Six soft air tubes, 6 mm in diameter, lie side by side and roll with a moving robot head. Design the piece that holds them still at each end of the loop: two per robot, 120 a year. It shares two M4 screws, 68 mm apart, with a clamp for seven 8 mm cable sleeves. That clamp is 78 x 29 mm, with a central opening 58 mm wide. At one end of the loop your piece lies on top of it, at the other end underneath, on a flat sheet, so it must also serve as the floor for the sleeves. Pull on the tubes is about 4 N. They must not slip, nor be pinched shut.

The piece has to work above or below its partner, so I make it a plain bridge with a flat top: 78 x 29 x 10 mm, milled from 6061.

The opening is 5.4 mm high. It squeezes each 6 mm tube by 0.6 mm, a tenth of its diameter, which grips it and leaves the bore open. The feet stop the squeeze there however hard the screws are tightened.

The six tubes need only 36 mm, but the opening is 58 mm wide. The 10 mm feet then stand exactly on the partner's feet, and the screws' force goes straight down through both. Each foot has a 4.5 mm hole in its middle region with 2.75 mm of metal on either side. Above the tubes 4.6 mm remains as roof.

The model, in OpenSCAD:

```openscad
// Tube bar.

$fn = 96;

CLEAR_4 = 4.5;
CLAMP_L = 78;
CLAMP_PITCH = 68;
CLAMP_W = 29;
SLEEVE_D = 8;
SLEEVES = 7;
TUBE_D = 6;
TUBE_BAR_H = 10;
CLAMP_OPENING = SLEEVES * SLEEVE_D + 2;
CLAMP_SQUEEZE = 0.6;

eps = 0.01;

size = [CLAMP_L, CLAMP_W, TUBE_BAR_H];
pitch = CLAMP_PITCH;
layers = 1;
opening = [CLAMP_OPENING, TUBE_D - layers * CLAMP_SQUEEZE];

module bar() {
    difference() {
        translate([-size[0] / 2, -size[1] / 2, 0])
            cube(size);

        translate([-opening[0] / 2, -size[1] / 2 - eps, -eps])
            cube([opening[0], size[1] + 2 * eps, opening[1] + eps]);

        for (x = [-pitch / 2, pitch / 2])
            translate([x, 0, -eps])
                cylinder(d = CLEAR_4, h = size[2] + 2 * eps);
    }
}

bar();
```
